- Upright shaft that joins a diffraction grating to the arm that turns it, in a spectrophotometer.
- Datum: z = 0 at the top face of the upper bearing, z up.
- Two 608 bearings, bore 8 mm, stand with a spacer from z = 0 to -26 mm. Their inner rings are 12.5 mm outside. A DIN 471 clip, 8 x 0.8 mm, goes below them.
- Screw heads of the bearing housing reach z = 2.4 mm.
- The arm, 6 mm thick, lies from z = 4 mm. The grating's holder, 8 mm thick, lies on it. Both have 8 mm bores and are slid on from above.
- Each has an M3 set screw, at z = 7 and 14 mm, pointing the same way. Arm and holder must keep one angle to each other.
- The grating's lower edge passes over the axis at z = 19 mm.
- A spring pulls sideways with up to 10 N at z = 14 mm.
- 1,000 a year, in rooms of 10 to 35 °C.

In the middle of the upper bearing the spring bends the shaft with 10 x 17.5 = 175 N mm, or 3.5 MPa on an 8 mm section. Fits decide the rest.

The journal is 7.97 mm, which leaves 0.03 mm for retaining compound in the bearings' bores. The clip's groove starts 0.1 mm below the lower ring, so the clip goes on freely and is a backstop to the bond.

A collar 11.5 mm across rests on the inner ring alone. It is 4 mm high and lifts the arm 1.6 mm clear of the screw heads.

Above it the shaft is 7.96 mm, so that arm and holder slide on. One flat, 3.5 mm from the axis, serves both set screws and so fixes the angle between the two pieces. It also keeps the screws' marks below the round, where they cannot jam the bores. The top ends at z = 18 mm, 1 mm under the grating.

It is turned from 303, which cuts easily and needs no plating that would change the fits; the flat is milled.

The model, in OpenSCAD:

```openscad
// Grating spindle.

$fn = 96;
eps = 0.01;

RIM_Z = 50;
CHASSIS_T = 3;
DECK = RIM_Z + CHASSIS_T;
BENCH_T = 8;
BENCH_Z = DECK + BENCH_T;
ARM_Z = 69;
ARM_T = 6;
SPINDLE_D = 8;
SPINDLE_FLAT = 3.5;
SPINDLE_COLLAR = 11.5;
SPINDLE_TAIL = 3;
// DIN 471
CLIP_GROOVE = 7.6;
CLIP_W = 0.9;
CLIP_PLAY = 0.1;
BEARING_W = 7;
JOURNAL = 7.97;
FLANGE_T = 4;
HOUSING_Z = BENCH_Z + FLANGE_T;
SPACER_L = 12;
STACK = 2 * BEARING_W + SPACER_L;
ARM_SEAT = ARM_Z - HOUSING_Z;
SPINDLE_PLAY = 0.04;
BREAK = 0.4;
TABLE_T = 8;
SPINDLE_TOP = ARM_SEAT + ARM_T + TABLE_T;
FLAT_L = 13.5;

module block(x0, x1, y0, y1, z0, z1) {
    translate([x0, y0, z0])
        cube([x1 - x0, y1 - y0, z1 - z0]);
}

// Turned shape: journal with clip groove, collar, and seat for arm and table
module turned() {
    bottom = -STACK - SPINDLE_TAIL;
    groove_top = -STACK - CLIP_PLAY;
    journal_r = JOURNAL / 2;
    seat_r = (SPINDLE_D - SPINDLE_PLAY) / 2;

    rotate_extrude()
        polygon([
            [0, bottom],
            [journal_r - BREAK, bottom],
            [journal_r, bottom + BREAK],
            [journal_r, groove_top - CLIP_W],
            [CLIP_GROOVE / 2, groove_top - CLIP_W],
            [CLIP_GROOVE / 2, groove_top],
            [journal_r, groove_top],
            [journal_r, 0],
            [SPINDLE_COLLAR / 2, 0],
            [SPINDLE_COLLAR / 2, ARM_SEAT],
            [seat_r, ARM_SEAT],
            [seat_r, SPINDLE_TOP - BREAK],
            [seat_r - BREAK, SPINDLE_TOP],
            [0, SPINDLE_TOP]
        ]);
}

module spindle() {
    difference() {
        turned();
        block(SPINDLE_FLAT, SPINDLE_D, -SPINDLE_D, SPINDLE_D, SPINDLE_TOP - FLAT_L, SPINDLE_TOP + eps);
    }
}

spindle();
```
